Two of these hold a 1.7 kg battery in a drone, one at each side. Squeezed between finger and thumb, they let it go. Take x outward from the battery's centre plane and y aft from the end of its case.

The latch slides along x in the battery's tail, in a guide 10.3 mm high that runs from y 0 to 17.2 and ends inboard at x 24.5. Between x 29.5 and 37.5 the guide widens to 16 mm. The travel is 3.5 mm. A spring, 5 mm across, pushes outward; it is 17 mm long as fitted and starts at x 14. Its axis lies at y 8.6, at the guide's mid-height.

The aircraft's wall has its inner face at x 40.3, with a window from y 0.5 to 4.7, 11 mm high. The wall ends at y 6.6. The tail's outer face is at about x 42.5. Allow 25 N of pull on each latch, which is 3 g. The battery should snap in. Gloves, rain and grit are normal. Yearly number: 1,600.

A sliding piece that works dry, with grit about, suits acetal, and moulding gives the hook, grip and spring seat in one shot.

The hook reaches to x 42.8, so it stands 2.5 mm in the window. Squeezed by 3.5 mm it comes back to 39.3 and clears the wall by 1 mm. Its aft face lies at y 4.5, which leaves 0.2 mm of play to the window's edge. On a face of 2.5 x 10 mm, 25 N is only 1 MPa. The front is a ramp of about 41 degrees that begins inside the wall's face, so the battery pushes the latch in by itself.

Behind the hook a thumb pad stands out to x 44, with four grooves for grip, 1 mm wide and 0.6 mm deep. They stand upright, square to the pull: along y, the way the battery is pulled, they would hold little against a wet finger slipping aft. Fully squeezed it goes about 2 mm below the tail's face, so use with thick gloves is still to be tested. Lugs, 15 mm over both, stop the latch on its way out; its inner end, at x 28, stops it on the way in. The spring sits in a bore 3 mm deep. Further pockets core out the body, so that it sinks less as it cools. Beside the spring's bore, in the lugs and in the front of the thumb pad it is still about 4 mm thick, against walls of 1.5 mm, so slight sink marks are to be expected there. They go inward, and can't jam the latch in its guide.

CAD program (build123d, mm):

```python
"""Battery latch."""

import math
from functools import cache
from build123d import *

DRAFT = 0.01
LATCH_HALF = 5
LATCH_X = 28
LATCH_SPRING_X = 14
LATCH_LUGS = (33.5, 37.5)
LATCH_SPRING_L = 17
LATCH_SPRING_D = 5
ADD, CUT = Mode.ADD, Mode.SUBTRACT
HERE = Location()


def outline(points, r=0):
    """A polygon with corners of radius r; a point's third number is its own radius."""
    runs = []
    for k, p in enumerate(points):
        at, radius = Vector(p[0], p[1]), p[2] if len(p) > 2 else r
        a, b = ((Vector(q[0], q[1]) - at).normalized() for q in (points[k - 1], points[(k + 1) % len(points)]))
        half = math.radians(a.get_angle(b)) / 2
        back = radius / math.tan(half)
        runs.append([at + a * back, at + (a + b).normalized() * (radius / math.sin(half) - radius), at + b * back] if radius else [at])
    edges = []
    for run, following in zip(runs, runs[1:] + runs[:1]):
        if len(run) == 3:
            edges.append(Edge.make_three_point_arc(*run))
        if (run[-1] - following[0]).length > 1e-6:
            edges.append(Edge.make_line(run[-1], following[0]))
    return Face(Wire(edges))


def rect(x0, x1, y0, y1, r=0):
    return outline([(x0, y0), (x1, y0), (x1, y1), (x0, y1)], r)


def centred(w, h, r=0, x=0, y=0):
    return rect(x - w / 2, x + w / 2, y - h / 2, y + h / 2, r)


def inset(points, wall):
    """An anticlockwise polygon with each side moved in by wall."""
    out = []
    for k, p in enumerate(points):
        at = Vector(*p)
        a, b = (at - Vector(*points[k - 1])).normalized(), (Vector(*points[(k + 1) % len(points)]) - at).normalized()
        moved = at + Vector(-a.Y - b.Y, a.X + b.X) * (wall / (1 + a.dot(b)))
        out.append((moved.X, moved.Y))
    return out


def across(axis, at):
    """The sketch plane square to an axis. Its coordinates are x, y for z; y, z for x; x, z for y."""
    return {"z": Plane.XY.offset(at), "x": Plane.YZ.offset(at), "y": Plane.XZ.offset(-at)}[axis].location


def pad(faces, a, b, axis="z", at=HERE, mode=ADD):
    """Extrudes sketches from a to b along an axis of the frame at."""
    frame = Plane(at)
    way = {"x": frame.x_dir, "y": frame.y_dir, "z": frame.z_dir}[axis]
    extrude([at * across(axis, a) * f for f in (faces if isinstance(faces, list) else [faces])], b - a, dir=way, mode=mode)


def cut(faces, a, b, axis="z", at=HERE):
    pad(faces, a, b, axis, at, CUT)


def spin(profile, places=(HERE,), mode=ADD):
    """Revolves a profile of (r, z) about the z of each place."""
    add([place * Solid.revolve(across("y", 0) * outline(profile), 360, Axis.Z) for place in places], mode=mode)


def facets(rows, axis, at=HERE, mode=ADD):
    """A ruled loft through rows of (place along the axis, sketch)."""
    loft([at * across(axis, place) * face for place, face in rows], ruled=True, mode=mode)


def shrunk(points, by, r=0):
    """A polygon of either hand with each side moved in; its corners keep their centres."""
    turn = sum(a[0] * b[1] - a[1] * b[0] for a, b in zip(points, points[1:] + points[:1]))
    moved = inset([p[:2] for p in points], math.copysign(1, turn) * by)
    radii = [p[2] if len(p) > 2 else r for p in points]
    return outline([(*p, radius and radius - by) for p, radius in zip(moved, radii)])


def box(x0, x1, y0, y1):
    return [(x0, y0), (x1, y0), (x1, y1), (x0, y1)]


def taper(points, root, tip, axis="z", r=0, mode=ADD, size_at=None):
    """A prism with draft, thinner towards its tip; the points hold at its root, or at size_at."""
    less = lambda at: DRAFT * (at - (root if size_at is None else size_at)) * math.copysign(1, tip - root)
    facets([(at, shrunk(points, less(at), r)) for at in (root, tip)], axis, mode=mode)


def cones(d, spots, root, tip, axis="z", mode=ADD, draft=DRAFT):
    """Round bosses or core pins with draft, d across at their roots."""
    r, way = d / 2, -1 if axis == "y" else 1
    spin([(0, 0), (r, 0), (r - draft * abs(tip - root), way * (tip - root)), (0, way * (tip - root))], [across(axis, root) * Pos(*p) for p in spots], mode)


def latch_room(mode=ADD):
    cones(LATCH_SPRING_D + 0.5, [(8.6, 0)], LATCH_X, LATCH_SPRING_X + LATCH_SPRING_L, "x", mode)
    cones(3.4, [(8.6, 0)], LATCH_X, 37.5, "x", mode, 2 * DRAFT)
    for near, far, deep in ((1.7, 4.6, 37.8), (12.6, 15.5, 42)):
        taper(box(near, far, 1.5 - LATCH_HALF, LATCH_HALF - 1.5), LATCH_X, deep, "x", 0.6, mode)


@cache
def make_battery_latch():
    """Drawn on the left side, about the latches' height, with y from the case's end. It has draft both ways from its lugs."""
    with BuildPart() as latch:
        pad(outline([(LATCH_X, 0.2), (39.6, 0.2), (42.8, 3.9), (42.8, 4.5), (39.3, 4.5), (39.3, 8.5), (44, 8.6, 1), (44, 17, 1), (LATCH_X, 17)]), -LATCH_HALF, LATCH_HALF)
        facets([(x, shrunk(box(0.2, 17, -LATCH_HALF, LATCH_HALF), DRAFT * abs(x - LATCH_LUGS[0]))) for x in (LATCH_X, LATCH_LUGS[0], 44)], "x", mode=Mode.INTERSECT)
        taper(box(0.2, 17, -7.5, 7.5), *LATCH_LUGS, "x")
        latch_room(CUT)
        cut([centred(1, 12, 0, y) for y in (10, 11.8, 13.6, 15.4)], 43.4, 45, "x")  # grip, upright against the pull
    return latch.part


result = make_battery_latch()
```
